- One of two rails that carry an equipment tray inside a tubular underwater hull. The inside is dry.
- Datum: the middle of the rail's front end, on the aft face of the front ring's web. x runs aft.
- Front web: 8 mm thick, with two M5 × 20 screws through it, 8 mm above and below the datum.
- Rear web: front face at x = 214, 8 mm thick, with one 6.2 mm hole in line with the datum. It is pushed on last, blind, and must not set the hull's length. The next rail is screwed to its aft face and covers the hole; the two M5 screw heads stand 5 mm out of the front face, 8 mm above and below the hole.
- Tray: lies 12.5 mm above the datum; M4 screws at x = 30 and 180.
- Load: half of a 3.5 kg tray. Until the rear web is on, the rail stands out from the front one alone.
- Room: a battery's side is 18 mm inboard. The hull's bore has a radius of 104 mm about a line 83 mm inboard and 28 mm up. Up to x = 22 and from x = 192 the rail lies inside the two rings, whose bore has a radius of 99 mm about the same line.
- 24 a year.

Nothing here needs more than a straight bar, so the rail is sawn from 25 × 12 mm 6061 flat and drilled in a jig. Its height puts the top face at the tray's level without machining. Its outer lower corner, 97.8 mm from the hull's axis, stays 6 mm inside the hull's bore and 1.2 mm inside that of the rings.

The front end is screwed: two M5 threads, 13.5 mm deep, take the 12 mm that the screws reach past the web. While the rail stands out alone, 17 N at mid-length gives 1.8 N m. Over 16 mm between the screws that is 110 N, which M5 carries easily.

The rear end only rests on a 6 mm dowel, pressed 10 mm deep. The next web slides over it without a tool. The rail is 208 mm long and stops 6 mm short of that web, and 1 mm short of the screw heads on it. The dowel is 22 mm long: it bridges the gap, enters the web by 6 mm and stops 2 mm short of the next rail, so the hull's own joints set the length. One of 24 mm would fill the web's 8 mm and end against the next rail with no play, and any excess length would hold the hull's joint open.

The model, in CadQuery:

```python
"""Rail 3."""

import math
import cadquery as cq

JOINTS = (144, 422, 892, 1114, 1464, 1670)
PIN_GRIP = 0.02  # dowel holes are reamed this much under size
WEB_T = 8
NOSE_WEB_X = 152.5
RAIL_W = 12
RAIL_H = 25
RAIL_SCREW_PITCH = 16
RAIL_GAP = 6  # to the next web, which carries the rail by its pin
RAIL_PIN_D = 6
RAIL_PIN_SUNK = 10  # the dowel is 22 mm long, so that it ends 2 mm short of the next rail
TRAY_SCREWS = {1: (225, 387), 2: (456, 656, 856), 3: (926, 1076), 4: (1148, 1263, 1378), 5: (1498, 1638)}
DOWN = (0, 0, -1)
FORE = (-1, 0, 0)
AFT = (1, 0, 0)
PITCH = {2: 0.4, 2.5: 0.45, 3: 0.5, 4: 0.7, 5: 0.8, 6: 1, 8: 1.25, 10: 1.5}


def hole_shape(at, along, d, depth, size, length):
    """A drilled hole with a wider mouth, as a solid. Its axis lies in the XZ plane."""
    r, big = d / 2, size / 2
    point = r * math.tan(math.radians(31))
    side = [(0, 0), (0, big), (length, big), (length, r)]
    if depth > length:
        side.append((depth, r))
    side.append((depth + point, 0))
    plane = cq.Plane(origin=at, xDir=along, normal=(0, 1, 0))
    return cq.Workplane(plane).polyline(side).close().revolve(360, (0, 0, 0), (1, 0, 0))


def dowel_hole(at, along, d, length):
    return hole_shape(at, along, d - 0.2, length + 1, d - PIN_GRIP, length + 1)


def tapped(at, along, size, length):
    pitch = PITCH[size]
    return hole_shape(at, along, round(size - pitch, 2), length + 3 * pitch, size, length)


def rail_span(n):
    return (NOSE_WEB_X + WEB_T if n == 1 else JOINTS[n - 1] + WEB_T / 2), JOINTS[n] - WEB_T / 2 - RAIL_GAP


def rail_holes(n):
    """A rail's own origin is the middle of its front face."""
    start, end = rail_span(n)
    return [*[tapped((0, 0, side * RAIL_SCREW_PITCH / 2), AFT, 5, 13.5) for side in (-1, 1)],
            dowel_hole((end - start, 0, 0), FORE, RAIL_PIN_D, RAIL_PIN_SUNK),
            *[tapped((x - start, 0, RAIL_H / 2), DOWN, 4, 9.5) for x in TRAY_SCREWS[n]]]


n = 3

start, end = rail_span(n)
rail = cq.Workplane("YZ").rect(RAIL_W, RAIL_H).extrude(end - start)
for hole in rail_holes(n):
    rail = rail.cut(hole)

result = rail
```
